A floating bearing at the end of a ball screw lies open to the outside. Close it off so that dust stays out and fingers don't reach the turning shaft.

The bearing's hole is 22.8 mm across at its mouth, in the flat outer face of an end block. With the screw axis as origin, M3 threads lie at x = ±22.5, y = 0. The shaft ends 0.8 mm below the face and the bearing 3 mm below; neither may be touched.

Four sunk M4 heads in the same face must stay reachable. The nearest edges of their counterbores are at x = ±32. Upward, the block has flat shoulders at y = 8.5 and a round crown of 17 mm radius about the axis; stay inside that outline. The part carries no load. Yearly quantity is 400.

This is a cover with no load, so a flat blank is enough. I laser cut it from 1.5 mm aluminium sheet, 5052-H32, and black anodise it. It lies flat on the block, so the shaft keeps its 0.8 mm and the bearing is free to slide.

The shape is a disc of 15 mm radius with an ear on each side. The disc overlaps the mouth of the hole by 3.6 mm all round and stays 2 mm inside the crown.

The ears make the part 53 mm wide and are 17 mm high, level with the shoulders. They leave 2.3 mm of metal outside each 3.4 mm screw hole and end at x = 26.5, well short of the M4 heads. Fillets of 3.5 mm join ears and disc, and the ears' corners have a 2 mm radius.

CAD program (build123d, mm):

```python
"""Bearing cap."""

import math
from build123d import *

CLEAR = {2.5: 2.9, 3: 3.4, 4: 4.5, 5: 5.5}
AXIS_Z = 25
COVER_Z = 33.5
CROWN_BLEND = 3.5
BLOCK_TOP = COVER_Z - AXIS_Z
CAP_W, CAP_T = 53, 1.5
CAP_R = 15
CAP_SCREW_X = 22.5


def bearing_cap_outline():
    with BuildSketch() as outline:
        RectangleRounded(CAP_W, 2 * BLOCK_TOP, 2)
        Circle(CAP_R)
        fillet([v for v in outline.vertices() if abs(math.hypot(v.X, v.Y) - CAP_R) < 1e-6], CROWN_BLEND)
    return outline.sketch


with BuildPart() as cap:
    extrude(bearing_cap_outline(), CAP_T)
    with GridLocations(2 * CAP_SCREW_X, 0, 2, 1):
        Hole(CLEAR[3] / 2)

result = cap.part
```
